The head of a solar toy robot carries its panel toward the sky. The panel is 40 x 25 x 2.5 mm and lies on two foam strips, each 19 x 4.5 x 1 mm. Two 0.6 mm leads are soldered to its back and end on a motor 6 mm across and 12 long, which comes already wired and has to get through to the body below. Children will pull at these leads, and the solder must not feel it.

The head goes on two upright pegs, 3.6 mm across, 18 mm apart and 5.1 mm high, and has to come off again by hand at about 14 N a peg. Jaws stand on both sides of it, with their inner faces 39.8 mm apart. They sit on bars up to 5.6 mm thick, which run out sideways under the head's rim, 9.8 mm behind the pegs, and reach 1 mm above the pegs' feet. The kit builds other forms too, a dinosaur among them, and for these the head also needs a socket of 3.8 x 2.4 mm midway between the pegs and a seat for an eye on each flank. It is used outdoors in full sun. Please plan for 200,000 a year.

Most of this piece follows from the panel. Its seat is 25.6 x 41.3 mm, sunk into the crown, so the panel's lower edges are covered and a child can't easily pry it up. The skull round it is about 39 mm wide, just inside the jaws, with 1.3 mm walls. It is moulded in ABS and parted along the rim and in the seat.

The seat's floor has three windows, and the wired motor goes through the rear one, where 6.1 mm is left free for it. Between two of them lies a bar 3.2 mm thick, round which the leads are wound. Its top is 0.5 mm under the panel, so the 0.6 mm leads are pressed as soon as the panel is stuck down. Behind it a clip with a 1.4 mm slot guides both leads down side by side.

Two bosses under the seat take the pegs. Each has a guiding bore and three fine ribs, 0.1 mm tight, which hold the head and still let it go by hand.

The part in build123d (millimetres):

```python
"""Head shell."""

import functools
from math import cos, radians, sin, tan
from build123d import *

WALL = 1.3
RIB = 1.2
DRAFT, SLIM_DRAFT = 1, 0.6  # of walls; of ribs, pegs and sockets
LEAD = 0.3  # lead-in of pegs and sockets
SLIP = 0.14
PEG_GRIP = 0.1
PEG_GRIP_W = 0.1
PEG_GRIP_L = 1.2
FOAM_T = 1
PINCH, CAPSTAN_D = 0.5, 3.2  # strain relief: each lead is squeezed in such a gap, and wound round a bar
HEAD_ROWS = [  # z, nose, front corner, cheek, rear corner, tail
    (0, -26.6, (17.5, -24.7), 19.4, (15.7, 23.6), 25),
    (10, -25.6, (17.1, -23.6), 19, (15.3, 23.3), 24.6),
    (20, -23, (15.7, -21.1), 18.5, (14.7, 22.6), 23.8)]
CHEEK_Y, HEAD_CORNER = (-14, 2), 2
CREASE_Z, CREASE_X, CREASE_LEAN = 11, (18.8, 17), 28
CROWN_LINE = [(-28, 16.2), (-3.8, 16.2, 1.5), (-1, 19.4, 1.5), (9, 18.9, 60), (27, 16.2)]
RIM_LINE = [(-28, 0), (-5, 0), (0, 5.4), (8, 5.4), (14, 9.4), (27, 8.2)]
SEAT_W, SEAT_Y, SEAT_Z = 25.6, (-20.3, 21), 13.7
FLANK_Y, FLANK_Z = (-16, 6), 14.9  # the flanks are cored beside the seat
WINDOWS = [(-13.7, 21, 9.4), (2.5, 15, 9), (14.5, 15, 9)]  # y, width, length
HEAD_SOCKET_AT, HEAD_SOCKET_D, HEAD_SOCKET_Z = (9, -5.6), 6.2, 3.8
HEAD_PEG_D, HEAD_PEG_L = 3.6, 5.2
MID_SOCKET, MID_SOCKET_HOLE = (6.2, 4.8), (3.8, 2.4)
BROW_W, BROW_H, SEAM_Y, RIM_NOTCH_Y, BADGE_AT, BADGE_R = 15, 3.6, 1.2, -8.5, (0.6, 15), 2.7
BAR_Y, RIM_NOTCH_D = 16.8, 3.2
CLIP_Y, CLIP_L, CLIP_H, CLIP_SLOT = 17.8, 3.2, 3, 1.4  # guides the two leads
WINDER_AT, WINDER_L = (8.5, SEAT_Z + FOAM_T - PINCH - CAPSTAN_D / 2), 7  # the leads are wound round this bar, and the panel presses them on it


def side(x):
    return Plane.YZ.offset(x)


def level(z):
    return Plane.XY.offset(z)


def outline(points):
    """A polygon; a point's third number rounds that corner."""
    with BuildSketch() as sketch:
        Polygon(*[p[:2] for p in points], align=None)
        for point in points:
            if len(point) > 2:
                fillet(sketch.vertices().sort_by_distance((*point[:2], 0))[0], point[2])
    return sketch.sketch


def disc(d, at=(0, 0)):
    with BuildSketch() as sketch:
        with Locations(at):
            Circle(d / 2)
    return sketch.sketch


def oblong(w, h, at=(0, 0), angle=0):
    with BuildSketch() as sketch:
        with Locations(at):
            Rectangle(w, h, rotation=angle)
    return sketch.sketch


def under(line, floor):
    """All that lies between a line and the given height."""
    return outline([*line, (line[-1][0], floor), (line[0][0], floor)])


def socket(d, depth, reach, grip=PEG_GRIP_L, tight=PEG_GRIP, crest=PEG_GRIP_W):
    """The room of a push fit along z for a peg that goes in so far: a drafted bore that pilots it, and three pointed ribs that grip its end.
    The boss springs between the ribs, so that they last through rebuilding."""
    start, r, mouth = reach - LEAD - grip, (d - tight) / 2, (d + SLIP) / 2 + depth * tan(radians(SLIM_DRAFT))
    with BuildPart() as part:
        revolve(Plane.XZ * outline([(0, 0), (mouth + LEAD, 0), (mouth, LEAD), ((d + SLIP) / 2, depth), (0, depth)]), Axis.Z)
        with BuildSketch(level(start)):
            with PolarLocations(r - crest / 2, 3, 30):
                Polygon((0, 0), (0.5, -0.5), (0.5, 0.5), align=None)
            Circle(r, mode=Mode.SUBTRACT)
        extrude(amount=depth - start, mode=Mode.SUBTRACT)
    return part.part


def border(faces):
    """The edges round a patch of faces."""
    edges = [edge for face in faces for edge in face.edges()]
    return [edge for edge in edges if sum(edge.is_same(other) for other in edges) == 1]


def head_plan(row, wall):
    z, nose, (front_x, front_y), cheek, (rear_x, rear_y), tail = row
    flank = [(front_x - wall, front_y + wall), *[(cheek - wall, y) for y in CHEEK_Y], (rear_x - wall, rear_y - wall)]
    other = [(-x, y) for x, y in flank]
    with BuildSketch(level(z)) as sketch:
        with BuildLine():
            Polyline(*flank)
            Polyline(*other)
            ThreePointArc(other[0], (0, nose + wall), flank[0])
            ThreePointArc(other[-1], (0, tail - wall), flank[-1])
        make_face()
        corners = sketch.vertices().sort_by(Axis.Y)
        fillet([*corners[:2], *corners[-2:]], HEAD_CORNER - wall)
        fillet(sketch.vertices().filter_by(lambda v: abs(v.Y - CHEEK_Y[1]) < 0.01), 40)
        fillet(sketch.vertices().filter_by(lambda v: abs(v.Y - CHEEK_Y[0]) < 0.01), 6)
    return sketch.sketch


@functools.cache
def head_body(wall):
    """The skull without its crown and rim lines, less so much wall; its flanks lean in above the crease."""
    def flanks(z):
        lean = (z - CREASE_Z) * tan(radians(CREASE_LEAN)) + wall / cos(radians(CREASE_LEAN))
        half = [(CREASE_X[0] - lean, -30), (CREASE_X[0] - lean, CHEEK_Y[1]), (CREASE_X[1] - lean, 27)]
        return level(z) * outline(half + [(-x, y) for x, y in half[::-1]])

    with BuildPart() as part:
        loft([head_plan(row, wall) for row in HEAD_ROWS])
        loft([flanks(-1), flanks(21)], ruled=True, mode=Mode.INTERSECT)
    return part.part


ceiling, top, nose = SEAT_Z - WALL, CROWN_LINE[0][1], HEAD_ROWS[1][1]
badge_x = CREASE_X[0] - (BADGE_AT[1] - CREASE_Z) * tan(radians(CREASE_LEAN))
with BuildPart() as room:
    add(head_body(WALL))
    with BuildPart(mode=Mode.SUBTRACT):
        extrude(level(ceiling) * oblong(50, 60), 10)
        for way in (1, -1):
            extrude(level(ceiling) * oblong(8, FLANK_Y[1] - FLANK_Y[0], (way * (SEAT_W / 2 + RIB + 4), sum(FLANK_Y) / 2)), FLANK_Z - ceiling, mode=Mode.SUBTRACT)
with BuildPart() as part:
    add(head_body(0))
    extrude(side(0) * under(CROWN_LINE, -1), 25, both=True, mode=Mode.INTERSECT)
    fillet(border(part.faces().filter_by(lambda f: f.normal_at().Z > 0.6)), 0.9)
    add(room.part, mode=Mode.SUBTRACT)
    extrude(side(0) * under(RIM_LINE, -1), 25, both=True, mode=Mode.SUBTRACT)
    extrude(side(0) * disc(RIM_NOTCH_D, (RIM_NOTCH_Y, 0)), 25, both=True, mode=Mode.SUBTRACT)
    extrude(level(SEAT_Z) * oblong(SEAT_W, SEAT_Y[1] - SEAT_Y[0], (0, sum(SEAT_Y) / 2)), 8, taper=-DRAFT, mode=Mode.SUBTRACT)
    for y, width, length in WINDOWS:
        extrude(level(SEAT_Z) * oblong(width, length, (0, y)), -WALL, mode=Mode.SUBTRACT)
    extrude(level(SEAT_Z) * oblong(WINDOWS[-1][1] + 1, RIB, (0, BAR_Y)), -WALL)  # the motor goes through in front of this bar
    extrude(side(0) * disc(CAPSTAN_D, WINDER_AT), WINDER_L / 2, both=True)
    extrude(level(SEAT_Z) * oblong(CLIP_SLOT + 2 * RIB, CLIP_L, (0, CLIP_Y)), -WALL)
    for way in (1, -1):
        extrude(level(ceiling) * oblong(RIB, CLIP_L, (way * (CLIP_SLOT + RIB) / 2, CLIP_Y)), -CLIP_H, taper=SLIM_DRAFT)
    extrude(level(ceiling) * oblong(*MID_SOCKET, (0, HEAD_SOCKET_AT[1])), HEAD_SOCKET_Z + 1 - ceiling, taper=DRAFT)
    extrude(level(HEAD_SOCKET_Z + 1) * oblong(*MID_SOCKET_HOLE, (0, HEAD_SOCKET_AT[1])), SEAT_Z, taper=DRAFT, mode=Mode.SUBTRACT)
    loft([level(top - BROW_H) * oblong(BROW_W - 3, 2, (0, nose - 0.6)), level(top + 0.1) * oblong(BROW_W, 6, (0, nose + 0.2))], ruled=True, mode=Mode.SUBTRACT)
    for way in (1, -1):
        at = (way * HEAD_SOCKET_AT[0], HEAD_SOCKET_AT[1])
        extrude(level(ceiling) * disc(HEAD_SOCKET_D + 0.2, at), HEAD_SOCKET_Z - ceiling, taper=DRAFT)
        add(Pos(*at, HEAD_SOCKET_Z) * socket(HEAD_PEG_D, HEAD_PEG_L, HEAD_PEG_L - 0.1), mode=Mode.SUBTRACT)
        extrude(level(HEAD_SOCKET_Z + HEAD_PEG_L) * disc(HEAD_PEG_D - 0.4, at), ceiling - HEAD_SOCKET_Z - HEAD_PEG_L, taper=DRAFT, mode=Mode.SUBTRACT)
        extrude(level(0) * oblong(1.6, 1, (way * (HEAD_ROWS[1][3] + 0.55), SEAM_Y)), 14, taper=-DRAFT, mode=Mode.SUBTRACT)  # the cheek's seam
        lean = radians(CREASE_LEAN - 4)
        with BuildSketch(Plane((way * (badge_x - 0.28), *BADGE_AT), x_dir=(0, way, 0), z_dir=(way * cos(lean), 0, sin(lean)))):
            RegularPolygon(BADGE_R, 5, rotation=90)  # seat of the dinosaur's eye
        extrude(amount=2, mode=Mode.SUBTRACT)

result = part.part
```
